- Takes drive from a motor beside a robot joint to the hollow input of the joint's reducer, with cables passing through the middle.
- Datum: the reducer's input face, 126 mm in diameter, with six M5 threads on a 112 mm circle. The gear hangs below it.
- Pinion: 21 teeth, module 2, 20°, 127 mm off the axis, with teeth from 3 mm above the datum to 17 mm below it.
- A fixed tube of 65 mm diameter runs through.
- A ball bearing, 80 × 100 × 10 mm, supports the far end, from 18 to 28 mm below the datum. It is fitted before the gear is screwed on.
- The housing round the teeth is 222 mm in diameter.
- The reducer's body surrounds its input, with a flat face 4 mm above the datum.
- Peak 110 N m, up to 600 rpm, in grease.
- 600 a year.

A centre distance of 127 mm with module 2 means 127 teeth in all, so this gear has 106. Its tips measure 216 mm and clear the housing by 3 mm all round.

At 110 N m the tooth force is 110 ÷ 0.106 ≈ 1,040 N, light for an 18 mm face. Wear matters more, so the blank is 42CrMo4, hobbed and then induction hardened on the teeth only. Heating just the rim distorts such a thin ring less than hardening it all.

- A recess of 126 mm diameter, 2 mm deep, centres the gear on the input.
- The bore is 68 mm, 1.5 mm clear of the tube all round.
- A ground 80 mm journal takes the bearing.
- The screw heads sit in 10 mm counterbores on the 112 mm circle. These begin 1 mm outside the bearing, so a key reaches them with the bearing already on.
- Two M6 threads, drilled 5 mm, go right through on a 140 mm circle. A puller couldn't grip plain holes here: the reducer's body is only 2 mm behind the gear, too close for a nut. Instead, two M6 × 25 screws jack the gear off against that body. They stand out 7 mm behind it, enough to cross the 2 mm gap and lift the 2 mm recess off the input.

The part in CadQuery (millimetres):

```python
"""Main centre gear. The datum, the reducer's input face, lies at z = -18; the gear hangs from it toward -z."""

import math
import cadquery as cq


def polar(radius, angle):
    return (radius * math.cos(math.radians(angle)), radius * math.sin(math.radians(angle)))


CLEAR = 5.5
TIGHT = 0.005
LEAD = 0.5
BACKLASH = 0.08

sunk = 14
tube = 65
input_diameter, input_circle = 126, 112
module, teeth, width = 2, 106, 18
bearing_bore = 80
gear_top = -sunk - 2
gear_low = gear_top - width


def flank(module, teeth, radii, backlash):
    """Angles in degrees from a tooth's middle to its 20 degree involute flank."""
    pitch = module * teeth / 2
    base = pitch * math.cos(math.radians(20))

    def involute(radius):
        angle = math.acos(min(base / radius, 1))
        return math.tan(angle) - angle

    return [math.degrees((math.pi * module / 4 - backlash / 2) / pitch + involute(pitch) - involute(radius)) for radius in radii]


# turned blank
bore, seat, tip = tube / 2 + 1.5, bearing_bore / 2 + TIGHT, module * (teeth / 2 + 1)
low, top = gear_low, gear_top
gear = (
    cq.Workplane("XZ")
    .polyline([
        (bore, low - 12 + LEAD), (bore + LEAD, low - 12),
        (seat - LEAD, low - 12), (seat, low - 12 + LEAD),
        (seat, low - 2), (seat + 3, low - 2), (seat + 3, low),
        (tip - LEAD, low), (tip, low + LEAD),
        (tip, top - LEAD), (tip - LEAD, top),
        (input_diameter / 2 + LEAD, top), (input_diameter / 2, top - LEAD),
        (input_diameter / 2, top - 2),
        (bore + LEAD, top - 2), (bore, top - 2 - LEAD),
    ])
    .close()
    .revolve(360, (0, 0, 0), (0, 1, 0))
)

# gaps of the spur gear; a tooth stands on +x
root, outside = module * teeth / 2 - 1.25 * module, tip + 0.1 * module
radii = (root, (root + outside) / 2, outside)
foot_angle, middle_angle, tip_angle = [180 / teeth - angle for angle in flank(module, teeth, radii, BACKLASH)]
gap = (
    cq.Workplane("XY", origin=(0, 0, gear_low))
    .moveTo(*polar(root, -foot_angle))
    .threePointArc(polar(radii[1], -middle_angle), polar(outside, -tip_angle))
    .threePointArc(polar(outside, 0), polar(outside, tip_angle))
    .threePointArc(polar(radii[1], middle_angle), polar(root, foot_angle))
    .close()
    .extrude(width)
    .val()
)
gaps = [gap.rotate(cq.Vector(0, 0, 0), cq.Vector(0, 0, 1), 360 * (k + 0.5) / teeth) for k in range(teeth)]
gear = gear.cut(cq.Workplane(obj=cq.Compound.makeCompound(gaps)))

# screw holes, with the heads let in from below
underside = cq.Workplane(cq.Plane(origin=(0, 0, gear_low), xDir=(1, 0, 0), normal=(0, 0, -1)))
gear_holes = [polar(input_circle / 2, 60 * k) for k in range(6)]  # the heads pass outside the bearing, which is on the gear by then
gear = gear.copyWorkplane(underside).pushPoints(gear_holes).cboreHole(CLEAR, 10, width - 8)

# core holes, tapped M6 right through for jacking screws
jack_radius = (input_diameter + 14) / 2
gear = gear.copyWorkplane(underside).pushPoints([(0, jack_radius), (0, -jack_radius)]).hole(5)

result = gear
```
